Around the head of a pedestal runs a black wall that visitors see and bump with hands and knees. One is wanted each year, for indoor use.

Heights are from its lower edge; bearings run anticlockwise from +X, with the front at −90°. It is glued round two wooden discs of 290.8 diameter, one from 0 to 18 and one from 45 to 51. A cover ring 300 across sits 6 above its top edge, which is at 52; the wall must not stand out beyond that ring.

An ultrasonic sensor looks out at −55°, 32 high. Its two round screens are 12.5 across and 26 apart, just behind the wall. The studio's drawing shows two round openings there, 22 apart. At least 85 % of each screen must stay free.

A single wall of this size doesn't justify a mould, so I wrap it. Bending plywood 3 thick, with its grain upright, goes round the discs by hand and is held by the glue. With 0.1 for the glue line the outside comes to 297, so the cover ring overhangs it by 1.5.

The strip is 52 high and closes in a butt joint at 120°, toward the back. Paint covers it. The discs hold both edges round, with 27 mm free between them, so 3 mm is enough against knees.

The two sensor openings are drilled after rolling, so that they come out round and parallel. At 22 apart, each sits 2 mm off its screen's centre. With a diameter of 14 only a sliver of the screen is hidden, and about nine tenths stay free.

The model, in build123d:

```python
"""Console wall."""

import math
from build123d import *

FRONT = -90
TOP = 610  # floor to the top ring's face
RING_RIM = 6
SHADOW_GAP = 6
WALL_D = 297
CONSOLE_WALL_H = 52
EYE_D, EYE_PITCH, EYE_DROP, RANGER = 14, 22, 32, -55  # the ranger's openings: below the top, and their bearing
WALL_T = 3
SEAM = 120
SEAM_GAP = 0.1
WALL_TOP = TOP - RING_RIM - SHADOW_GAP
CONSOLE_Z = WALL_TOP - CONSOLE_WALL_H
EYE_Z, EYE_Y = TOP - EYE_DROP, math.sqrt(WALL_D ** 2 - EYE_PITCH ** 2) / 2


def facing(bearing):
    """The frame of whatever faces outward at that bearing: its -y points out, its x runs round."""
    return Rot(0, 0, bearing - FRONT)


def row(count, pitch):
    return [Pos((k - (count - 1) / 2) * pitch, 0) for k in range(count)]


def rolled(d, thickness, height):
    """A sheet rolled to a ring, with its butt seam at the back."""
    with BuildPart() as ring:
        with BuildSketch():
            Circle(d / 2)
            Circle(d / 2 - thickness, mode=Mode.SUBTRACT)
            with PolarLocations(d / 2, 1, SEAM):
                Rectangle(4 * thickness, SEAM_GAP, mode=Mode.SUBTRACT)
        extrude(amount=height)
    return ring.part


EYE_AT = [facing(RANGER) * p * Pos(0, -EYE_Y, EYE_Z - CONSOLE_Z) * Rot(90, 0, 0) for p in row(2, EYE_PITCH)]

with BuildPart() as wall:
    add(rolled(WALL_D, WALL_T, CONSOLE_WALL_H))
    with Locations(*EYE_AT):
        Cylinder(EYE_D / 2, 4 * WALL_T, mode=Mode.SUBTRACT)

result = wall.part
```
